Drive wheel core for a 10 kg robotic mower. It joins a steel hub to a soft tread and carries a snap-on cover.

Datum: the hub's shoulder is z = 0, outward positive.

- Hub: hexagon 16 mm across flats from z = 0 to 18. The 10 mm shaft goes on to z = 20.9, where an M6 nut with an 18 mm washer holds the wheel.
- Tread: formed on the wheel, 200 mm across and 32 mm wide from z = -2 to 30. It needs 7 mm of radius.
- Cover: its edge, 179 mm across, enters 3 mm from z = 30. Five hooks, 72 degrees apart and up to 7.8 mm wide, lie between radii 27.4 and 29.5 where they pass the wheel; their barbs reach 30.4 and catch at z = 18.
- Fixed screw heads behind the wheel end at z = -5.
- Loads: 98 N on one wheel, 6 N m peak torque.
- Wet grass, stones, frost; 60,000 a year.

Torque has to go from a small hexagon to a large rim at low mass. I mould the core in PP-GF30, which is light and unharmed by water; a TPE tread can be moulded over it.

- The rim is 186 mm across, which leaves the tread its 7 mm, and about 3 mm thick.
- A 3 mm web lies from z = 18 to 21. The nut presses it on the hub's end; after 0.1 mm the washer meets the shaft, so the plastic can't be crushed.
- The hexagonal socket tapers from 16.5 to 16.1 mm for release and has a chamfered mouth. At 6 N m each of six flats carries about 330 N, 3 mm off its middle: 4 MPa over half a flat.
- Ten ribs behind the web, 2.3 mm thick, tie the socket to the rim and stiffen it against side knocks.
- Five slots, 9 mm wide from radius 24.5 to 29.7, let the hooks bend inward. Each barb then catches 0.7 mm of web.

The part in FreeCAD (millimetres):

```python
"""Wheel. The hub's shoulder, z = 0 in the brief, is at z = 166 here; outward is positive in both."""

import FreeCAD as App
import Part
from FreeCAD import Vector
from math import cos, radians, sin, sqrt, tan

FINE_DRAFT = 0.6


def round_about(radius, angles):
    return [(radius * cos(radians(a)), radius * sin(radians(a))) for a in angles]


RIM_R = 93
WHEEL_IN, WHEEL_OUT, WHEEL_WEB = 164, 196, 184
RING_COUNT = 5
HOOK_R, HUB_AF = 29.5, 16
SHAFT_D = 10

ORIGIN = Vector(0, 0, 0)
AXIS = Vector(0, 0, 1)


def outline(corners, z):
    """A closed wire through corners (x, y) at the height z."""
    points = [Vector(x, y, z) for x, y in corners]
    return Part.makePolygon(points + points[:1])


def spoke(inner, outer, width, root, tip, draft):
    """A bar along x, narrowing from the height root to the height tip."""
    wires = []
    for z in (root, tip):
        inset = abs(z - root) * tan(radians(draft))
        a, b, w = inner + inset, outer - inset, width / 2 - inset
        wires.append(outline([(a, -w), (b, -w), (b, w), (a, w)], z))
    return Part.makeLoft(wires, True, True)


def hexagon(across_flats, root, tip, draft):
    """A hexagonal prism with corners on y, narrowing from the height root to the height tip."""
    wires = []
    for z in (root, tip):
        af = across_flats - 2 * abs(z - root) * tan(radians(draft))
        wires.append(outline(round_about(af / sqrt(3), range(30, 390, 60)), z))
    return Part.makeLoft(wires, True, True)


def revolved(*profile):
    """The solid of revolution about z of a profile (r, z)."""
    points = [Vector(r, 0, z) for r, z in profile]
    return Part.Face(Part.makePolygon(points + points[:1])).revolve(ORIGIN, AXIS, 360)


HUB_COLLAR_Z = 166

RING_ANGLES = [360 * k / RING_COUNT for k in range(RING_COUNT)]
RIM_BACK = [(RIM_R - 0.5, WHEEL_IN), (RIM_R, WHEEL_WEB + 1.5), (RIM_R - 0.3, WHEEL_OUT)]

web = WHEEL_WEB
wheel = revolved(*RIM_BACK, (89.8, WHEEL_OUT), (89.6, web + 3), (0, web + 3), (0, HUB_COLLAR_Z + 0.2),
                 (11.9, HUB_COLLAR_Z + 0.2), (12.2, web), (89.5, web), (89.9, WHEEL_IN))

rib = spoke(11, 90.5, 2.3, web + 1, web - 14, FINE_DRAFT)
wheel = wheel.multiFuse([rib.rotated(ORIGIN, AXIS, a) for a in range(18, 360, 36)]).removeSplitter()

wheel = wheel.cut(hexagon(HUB_AF + 0.5, HUB_COLLAR_Z, web, FINE_DRAFT))
wheel = wheel.cut(hexagon(HUB_AF + 2.2, HUB_COLLAR_Z, HUB_COLLAR_Z + 1, 45))
wheel = wheel.cut(Part.makeCylinder((SHAFT_D + 0.4) / 2, 5, Vector(0, 0, web - 1)))

slot = Part.makeBox(5.2, 9, 5, Vector(HOOK_R - 5, -4.5, web - 1))
for a in RING_ANGLES:
    wheel = wheel.cut(slot.rotated(ORIGIN, AXIS, a))

result = wheel.removeSplitter()
Part.show(result)
```
